Background: a magnetic gripper picks steel parts with two steel pole shoes. The gap between them, below the magnet, needs a guard against chips and knocks.

Heights run down from the magnet housing's flat underside, in mm.
- The shoes face each other across a gap that is 20 wide from 0 to 2 and 12 wide from 2 to 5, so each has a step.
- The contact faces lie at 5. The guard must never touch the work.
- Side plates close the gap's ends, 31 apart.
- The guard touches both poles and must not lead flux from one to the other.
- It has to come free once the shoes are off.
- 200 a year.

The shoes' steps can hold this piece by themselves, so it is a T in section and needs no screws. Its wings are 19.8 mm across and 1.9 mm thick and lie on the steps. The stem is 11.8 mm across and fills the narrow gap with 0.1 mm to spare on each side. Length is 30.9 mm between the side plates.

Overall height is 4.8 mm, which puts the lower face 0.2 mm behind the contact faces. If the floor drops onto the steps it moves 0.1 mm, and is still 0.1 mm back.

The material is 304 stainless. It is austenitic, so it does not bridge the poles as mild steel would, and it stands up to sharp parts. The T and its outline are milled from the stem's side, then the stock that was gripped is faced off.

The part in build123d (millimetres):

```python
"""Armor floor. A T whose wings lie in the shoes' steps; its top lies at z = 0."""

from build123d import *

NOSE_L = 46
SHOE_W = 30.9
FOOT_H, TOE_H, HEEL_L, FOOT_L = 5, 3, 13, 17  # the stepped foot
FLOOR_PLAY = 0.1  # keeps the armor floor behind the pole faces
FLOOR_WING_L, FLOOR_STEM_L = NOSE_L - 2 * (HEEL_L + FLOOR_PLAY), NOSE_L - 2 * (FOOT_L + FLOOR_PLAY)
FLOOR_WING_T, FLOOR_T = FOOT_H - TOE_H - FLOOR_PLAY, FOOT_H - 2 * FLOOR_PLAY
BELOW = (Align.CENTER, Align.CENTER, Align.MAX)

with BuildPart() as floor:
    Box(SHOE_W, FLOOR_WING_L, FLOOR_WING_T, align=BELOW)
    Box(SHOE_W, FLOOR_STEM_L, FLOOR_T, align=BELOW)

result = floor.part
```
